An arc chute plugs into a switch by hand. You design its side wall; two walls face each other, 22 mm apart inside and at most 25 mm outside. Datum: shaft axis, y outward, z up, mm.

- Below, the chute sits on a fixed ring of radius 17 that runs into a 45° ramp, meeting shaft level at y = 24.
- Above, a fixed bar has its underside at z = 27.5, from y = 4 to 16.5, with its front edge rounded to 4. The chute must not tip.
- Five steel plates, 1 thick, lie radially at 54, 48, 42, 36 and 30° above y. Back edges are at radius 39, with tabs 2.4 wide at 3 and 15.5 inward from there.
- A 0.6 spring clip lies on the upper face of the 54° plate and shares its slots.
- A cover 1 thick stands at y = 36.5 to 37.5, with two tabs 5 wide at z = 9.25 and 27.75.

It faces the arc directly and must insulate. 600,000 a year.

Vulcanised fibre insulates, does not melt in the arc, and die-cuts cleanly. At 1.5 mm thick, two cheeks fill the 25 mm allowed. The outline is flat and has no hand, so one blank serves both sides.

The outer part is a panel from z = 2 to 35, ending at y = 39. Its inner edge copies the ring and ramp. From there a finger reaches in under the bar to y = −3. Its heel, at y = 4 and z = 27.3, has 0.2 mm to the bar, so the chute is held between bar and ring and cannot tip. The corner where finger meets panel has a 3.5 mm radius.

Slots are 0.1 mm larger than the tabs. The top pair is 1.7 mm high to take plate and clip together. Two slots near the outer edge hold the cover.

The model, in build123d:

```python
"""Chute cheek, drawn flat: x here is the brief's y, y is its z, and the shaft axis passes through the origin."""

from build123d import *

FIT = 0.1
PLAY = 0.2
SADDLE_R = 17
WINDOW_H = 55
BAR_FRONT = 16.5
CHUTE_LOW = 2
CHUTE_HIGH = 35
CHUTE_OUT = 39
CHEEK_T = 1.5
CHUTE_MID = (CHUTE_LOW + CHUTE_HIGH) / 2
FINGER_TIP, FINGER_TOP, THROAT_R = -3, 24.5, 3.5
HEEL_Y, HEEL_Z = 4, WINDOW_H / 2 - PLAY  # the finger's root bears under the bar, so that the chute can't tip
COVER_T, COVER_Y, COVER_TAB, COVER_TAB_PITCH = 1, 36.5, 5, 18.5
PLATE_T = 1
PLATE_OUT = 39
PLATE_ANGLES = (54, 48, 42, 36, 30)
TABS = (3, 15.5)
TAB_W = 2.4
CLIP_T = 0.6


def saddle():
    """The bearing ring and its ramp, on which a chute sits."""
    with BuildSketch() as ring:
        Circle(SADDLE_R)
        Rectangle(SADDLE_R, SADDLE_R, rotation=-45, align=Align.MIN)
    return ring.sketch


seat = saddle()
with BuildPart() as cheek:
    with BuildSketch() as outline:
        Polygon((FINGER_TIP, SADDLE_R), (0, SADDLE_R), (0, CHUTE_LOW), (CHUTE_OUT, CHUTE_LOW), (CHUTE_OUT, CHUTE_HIGH),
                (BAR_FRONT, CHUTE_HIGH), (BAR_FRONT, HEEL_Z), (HEEL_Y, HEEL_Z), (FINGER_TIP, FINGER_TOP), align=None)
        fillet(outline.vertices().sort_by_distance((BAR_FRONT, HEEL_Z))[0], THROAT_R)
        add(seat, mode=Mode.SUBTRACT)
        for angle in PLATE_ANGLES:
            clip = CLIP_T if angle == PLATE_ANGLES[0] else 0
            with Locations(*[Rot(Z=angle) * Pos(PLATE_OUT - tab, clip / 2) for tab in TABS]):
                Rectangle(TAB_W + FIT, PLATE_T + clip + FIT, mode=Mode.SUBTRACT)
        with Locations((COVER_Y + COVER_T / 2, CHUTE_MID)), GridLocations(0, COVER_TAB_PITCH, 1, 2):
            Rectangle(COVER_T + FIT, COVER_TAB + FIT, mode=Mode.SUBTRACT)
    extrude(amount=CHEEK_T)

result = cheek.part
```
